Each folding arm of a drone is locked by a cross pin that slides in slots through two upright cheeks. A push on one end of the pin could skew and jam it. One of these parts sits on each end to prevent that, and shows whether the latch is home.

Datum: the pin's axis at home, x outboard, y up.

- The pin is 6 mm thick, in slots 6.25 mm high. It ends in a 4 mm stud beyond a 6 mm shoulder. An 8 mm knob clamps the part against the shoulder.
- The shoulders stand 0.15 mm proud of the cheeks, which are 36 mm apart over their outer faces.
- Travel: 7 mm toward -x, against a 3 to 6 N spring.
- A deck lies above at y = 15.5, ending at x = 8. A wall stands at x = -16.
- A tick on the cheek starts at x = 22 and spans y = ±5.
- Wet, with detergent. 3,000 a year.

What keeps the pin square is length along the cheek. The plate runs from 8 mm behind the pin to 22 mm ahead. With 0.15 mm of play at each side, the pin can skew by only 0.3 / 30, or about 0.6 degrees.

The tail stops at 8 mm because the latch draws back 7 mm toward a wall 16 mm away; 1 mm is left.

The top edge is about 13 mm long between its rounded corners and runs 0.3 mm below the deck, so the plate can't turn about the pin by more than about 5 degrees, even with the pin 0.125 mm low in its slots and the plate 0.05 mm low on the stud. Ahead of the deck's edge it slopes down to a 10 mm high tip. That tip meets the tick only when the latch is home.

The shape is flat and the forces are those of a finger, so it is laser-cut from 1.52 mm 6061 sheet, tumbled smooth for sliding and anodised. The 4.1 mm hole slips over the stud.

The model, in FreeCAD:

```python
"""Latch shoe."""

import FreeCAD as App
import Part
from FreeCAD import Vector

UP = Vector(0, 0, 1)
AXIS = [(0, 0)]
BAY_H = 40
LATCH_H = 24.5
SHOE_T = 1.52
SHOE_BACK = 8
SHOE_FRONT = 22
SHOE_DROP = 5


def outline(points, thickness):
    """A plate through corners (u, v, radius)."""
    corners = [Vector(u, v, 0) for u, v, radius in points]
    solid = Part.Face(Part.makePolygon(corners + corners[:1])).extrude(UP * thickness)
    for u, v, radius in points:
        middle = Vector(u, v, thickness / 2)
        edges = [e for e in solid.Edges if e.CenterOfMass.distanceToPoint(middle) < 1e-4]
        solid = solid.makeFillet(radius, edges)
    return solid


def sized(points, d):
    return [(p, d) for p in points]


SHOE_HOLES = sized(AXIS, 4.1)


def shoe_outline(thickness):
    """Slides along the cheek, so that a push on one knob can't cock the pin; its top edge runs under the deck and keeps it level."""
    top = BAY_H - LATCH_H - 0.3
    return outline([(-SHOE_BACK, -SHOE_DROP, 2), (SHOE_FRONT, -SHOE_DROP, 1), (SHOE_FRONT, SHOE_DROP, 1), (SHOE_BACK, top, 2), (-SHOE_BACK, top, 2)], thickness)


thickness = SHOE_T
holes = SHOE_HOLES

plate = shoe_outline(thickness)
for (x, y), d in holes:
    plate = plate.cut(Part.makeCylinder(d / 2, thickness, Vector(x, y, 0), UP))

result = plate
Part.show(result)
```
